Two cross shafts lift the load in a shelf-carrying robot. Each end of each shaft runs in a housing on the aluminium main frame, 6,000 housings a year.

- Shaft axis 40 mm above a milled pad of 34 x 102 mm, whose long side lies square to the shaft.
- Frame holes on the pad's middle line: two M8 threads 84 mm apart, and two 6 mm dowels 56 mm apart, standing 8 mm proud.
- Bearing: self-aligning roller, 25 x 52 x 23 mm, pressed on the shaft. Its inner side sits 2.5 mm inside the housing's inboard face. It must be free to move 0.5 mm outward, and no further.
- Load: up to 8 kN, about equally down and sideways, square to the shaft.
- Indoor use, with some dust and drips.

With 8 kN on the bearing's projected area of 52 x 23 mm, the seat sees only 7 MPa. Grey iron carries that easily, casts well in this compact shape and bores cleanly. I sand-cast it with 1.5 degrees of draft away from the inboard face.

The seat is 52.02 mm across and 26 mm deep: 2.5 for the set-back, 23 for the bearing and 0.5 for its float. Behind it stands a 6 mm lip with a 46 mm hole, which stops the outer ring. The wall is about 8 mm over the bearing and 14 mm under it, where the load goes down.

The sideways share, about 5.7 kN at 40 mm height, tips the housing with 230 N m. The ears spread the two M8 screws to 84 mm against that, and are spot-faced to 18 mm. Dowel holes in the foot, 10 mm deep with 0.03 mm of play, fix the position.

CAD program (OpenSCAD, mm):

```openscad
// Bearing housing. The origin lies on the shaft's axis, in the inboard face; y points up and z outboard, so the pad is at y = -40. SHAFT_Z and SEAT_Z are heights above the floor.

$fn = 180;

SHAFT_Z = 100;
BEARING = [25, 52, 23];  // sealed spherical roller bearing 22205, which follows the bending of the shafts
HOUSING_W = 32;
HOUSING_R = 34;
HOUSING_L = 102;
HOUSING_EAR = 18;
HOUSING_BOLTS = 84;
HOUSING_DOWELS = 56;
HOUSING_LIP = 46;
// from the housing's inner face, and to its lip; the ring slides in its H7 seat
BEARING_SET = 2.5;
BEARING_FLOAT = 0.5;
BEARING_BORE = BEARING[1] + 0.02;
SEAT_Z = 60;
CLEAR = 9;  // M8
COUNTERBORE = 15;  // M8
DOWEL = [6, 16];
DOWEL_PLAY = 0.03;
SIDES = [-1, 1];

HOUSING_BASE = SEAT_Z - SHAFT_Z;
BEARING_SEAT = BEARING_SET + BEARING[2] + BEARING_FLOAT;
DRAFT = tan(1.5);  // from z = -2
eps = 0.01;

// A bore under z = 0 with its lead-in chamfer.
module seat(diameter, depth, lead = 0.5) {
    r = diameter / 2;
    rotate_extrude()
        polygon([[0, eps], [r + lead, eps], [r + lead, 0], [r, -lead], [r, -depth], [0, -depth]]);
}

module dowel_hole(dowel, play = 0) {
    seat(dowel[0] + play, dowel[1] / 2 + 2, 0.3);
}

// A pair of drafted round corners, whose sides meet at (+-x, y) in z = -2.
module corners(x, y, r) {
    for (s = SIDES)
        translate([s * (x - r), y - r, 0])
            cylinder(h = HOUSING_W, r1 = r - 2 * DRAFT, r2 = r - (HOUSING_W + 2) * DRAFT);
}

// The drafted inner fillet between the ear and the round body.
module ear_fillet(x, y, r) {
    difference() {
        translate([x - 5, y - 5, 0])
            cube([r + 5, r + 5, HOUSING_W]);
        translate([x + r, y + r, -2])
            cylinder(h = HOUSING_W + 4, r1 = r, r2 = r + (HOUSING_W + 4) * DRAFT);
    }
}

module housing_casting() {
    ear = HOUSING_BASE + HOUSING_EAR + 2;
    difference() {
        union() {
            hull() {
                corners(HOUSING_L / 2, HOUSING_BASE + 1, 2);
                corners(HOUSING_L / 2, ear, 3);
            }
            hull() {
                corners(HOUSING_R, ear, 3);
                corners(HOUSING_R, HOUSING_R, HOUSING_R - 1);
            }
            for (m = [0, 1])
                mirror([m, 0, 0])
                    ear_fillet(HOUSING_R, ear, 3);
        }
        translate([-HOUSING_L, HOUSING_BASE - 10, -1])
            cube([2 * HOUSING_L, 10, HOUSING_W + 2]);
    }
}

difference() {
    housing_casting();
    translate([0, 0, -1])
        cylinder(h = HOUSING_W + 2, d = HOUSING_LIP);
    rotate([180, 0, 0])
        seat(BEARING_BORE, BEARING_SEAT);
    for (s = SIDES) {
        translate([s * HOUSING_BOLTS / 2, HOUSING_BASE + HOUSING_EAR, HOUSING_W / 2])
            rotate([-90, 0, 0]) {
                translate([0, 0, -HOUSING_EAR - 1])
                    cylinder(h = HOUSING_EAR + 2, d = CLEAR);
                cylinder(h = 10, d = COUNTERBORE);
            }
        translate([s * HOUSING_DOWELS / 2, HOUSING_BASE, HOUSING_W / 2])
            rotate([90, 0, 0])
                dowel_hole(DOWEL, DOWEL_PLAY);
    }
}
```
